We need 4,000 thumb buttons a year for a hand pipette. The button is pressed to dispense and twisted to set the volume.

Measure from its lower end. A steel rod, 3 mm across flats, enters 11 mm and must stay in for good; it has a groove near its end whose edge acts as a barb. On top, a separate cap closes the button: 13 mm across, 2.6 mm high, with a 13.6 mm snap bead.

Fully pressed, the lower end sinks into a lock ring. The ring's bore is 11.4 mm at the button's lower end, opens to 15.2 mm at 2.5 mm up, and goes on at about that width to 13 mm up, where the ring's tab ends.

The thumb pushes with up to 40 N along the axis. Twisting takes up to 63 N mm. Expect gloved fingers, ethanol wipes and steam at 121 °C.

Two fingers must twist 63 N mm and one thumb must press 40 N, yet the lower half has to vanish into a ring. So the button is a slim stem that flares late. The stem is 6.8 to 7.6 mm across for the first 9 mm. The flare reaches 18.4 mm only at 16.2 mm up, clear of the ring's tab. At that rim the twist needs 63 / 18.4 = 3.4 N from each of two fingers.

The hexagon socket is 2.91 mm across flats, 0.09 mm under the rod, so it grips as well as drives. The wall creeps into the rod's groove and the barb holds. That press must survive steam, which is why I choose PVDF over the softer PP.

It is injection moulded with a core from above. The core hollows the flare to avoid a thick lump and forms the 13 mm seat with its groove for the cap's bead. To come out, the core must stretch the lip above that groove from 13 to 13.6 mm, or 0.6 / 13 = 4.6%. With a square upper edge on the groove, the core would shear the lip instead of spreading it. So that edge is a 45° slope, 0.3 mm high, rising from the groove to the 13 mm seat. It is cut from the lip, and the groove below keeps its full 1 mm of height for the cap's bead.

The model, in CadQuery:

```python
"""Plunger button."""

import cadquery as cq

ROD_AF = 3
BUTTON_L = 19
BUTTON_R = 9.2
BUTTON_RIM = 16.2
SOCKET_L = 11
BUTTON_CAP_D = 13
CAP_L = 2.6
BEAD = 0.3

r = BUTTON_CAP_D / 2
stem = cq.Vector(9, 3.8 - 3.4).normalized()

button = (
    cq.Workplane("XY")
    .moveTo(0, 3.4)
    .lineTo(9, 3.8)
    .spline(
        [(11.8, 5), (13.7, 7.6), (BUTTON_RIM, BUTTON_R)],
        tangents=[stem.toTuple(), (1, 0, 0)],
        includeCurrent=True,
    )
    .tangentArcPoint((BUTTON_L, r + 0.3), relative=False)
    .lineTo(BUTTON_L, r)
    .lineTo(BUTTON_L - 1.6 + BEAD, r)  # a 45° slope, on which the core spreads the lip
    .lineTo(BUTTON_L - 1.6, r + BEAD)
    .lineTo(BUTTON_L - CAP_L, r + BEAD)
    .lineTo(BUTTON_L - CAP_L, r - 0.9)
    .lineTo(14.6, r - 1)
    .lineTo(SOCKET_L + 1.4, 2.6)
    .lineTo(SOCKET_L + 1.4, 0)
    .lineTo(0, 0)
    .close()
    .revolve(360, (0, 0, 0), (1, 0, 0))
)

socket = (
    cq.Workplane("YZ")
    .transformed(rotate=(0, 0, 30))
    .polygon(6, ROD_AF - 0.09, circumscribed=True)
    .extrude(SOCKET_L)
)

result = button.cut(socket)
```
